- Shaft on which a small camera arm rocks through 61°, up to 90 times a minute.
- Runs in two 608 bearings (bore 8 mm) whose outer faces are 38.5 mm apart; their outer rings are fixed in a housing.
- The arm is 10 mm thick and starts 7.5 mm beyond one bearing's face. Nothing may stand out past the arm's far side, where a link passes.
- The link and the camera's end together press on the arm with up to 160 N, 5.2 mm beyond that far side.
- The shaft must not creep endwise. The arm must come off for service. Its bore is 8.04 mm, and an M4 set screw in the middle of its thickness holds it on the shaft.
- Clean and dry, inside a box. One a year.

The bearings set 8 mm, so I check that it is enough. 160 N acts 22.7 mm from the nearer bearing's face, a moment of 3.6 N m. Even at the bottom of a retaining groove, 7.6 mm across, that is 84 MPa, so free-cutting steel will do without hardening.

One plain diameter runs the full 59 mm. It is ground, because bearings and arm both need a true 8 mm. Two grooves 0.9 mm wide have their inner edges 38.5 mm apart, so circlips sit against the bearings' outer faces and hold the shaft endwise. A shoulder would have done one side, but needs thicker bar and stops the shaft from passing through.

The tail runs 3 mm past the first bearing, for its circlip. The other end finishes flush with the arm. The link drives the arm directly, so the shaft passes on almost no torque. It is turned in a collet, with 0.5 mm chamfers, and oiled.

The arm's set screw bears on a flat, milled 0.6 mm deep and running 8 mm in from the arm's end. On a round shaft the screw would raise a burr, and with only 0.04 mm of play the arm would jam on it instead of coming off. On the flat the burr stays clear of the bore. At that depth the flat is 4.2 mm wide, a little more than the M4 screw, and runs out through the end's chamfer. Its edges are deburred, so that they don't catch the arm either.

The part in OpenSCAD (millimetres):

```openscad
// Pivot shaft.

$fn = 96;
eps = 0.01;

EDGE = 0.5;  // chamfer of turned pieces
SPIGOT_H = 2.5;
STAND_T = 3;
PIVOT_BEARING = [8, 22, 7];  // 608
HOUSING_L = 36;
PIVOT_GROOVE_D = 7.6;
PIVOT_GROOVE_W = 0.9;
PIVOT_TAIL = 3;
PIVOT_FLAT = 0.6;  // depth; more than the chamfer, so that it runs out through the end
PIVOT_FLAT_L = 8;
ARM_X = 7;
ARM_T = 10;
FACE_X = ARM_X + ARM_T;
PIVOT_L = FACE_X + STAND_T + HOUSING_L + PIVOT_TAIL;

PIVOT_GROOVES = [PIVOT_TAIL - PIVOT_GROOVE_W, PIVOT_TAIL + HOUSING_L + SPIGOT_H];

module sleeve(d, bore, length) {
    difference() {
        cylinder(d = d, h = length);
        translate([0, 0, -eps])
            cylinder(d = bore, h = length + 2 * eps);
    }
}

module chamfered_rod(d, length, edge) {
    r = d / 2;
    rotate_extrude()
        polygon([
            [0, 0],
            [r - edge, 0],
            [r, edge],
            [r, length - edge],
            [r - edge, length],
            [0, length]
        ]);
}

module shaft() {
    difference() {
        chamfered_rod(PIVOT_BEARING[0], PIVOT_L, EDGE);
        for (z = PIVOT_GROOVES)
            translate([0, 0, z])
                sleeve(PIVOT_BEARING[1], PIVOT_GROOVE_D, PIVOT_GROOVE_W);
        // flat for the arm's set screw
        translate([-PIVOT_BEARING[0] / 2, PIVOT_BEARING[0] / 2 - PIVOT_FLAT, PIVOT_L - PIVOT_FLAT_L])
            cube([PIVOT_BEARING[0], PIVOT_BEARING[0], PIVOT_FLAT_L + eps]);
    }
}

shaft();
```
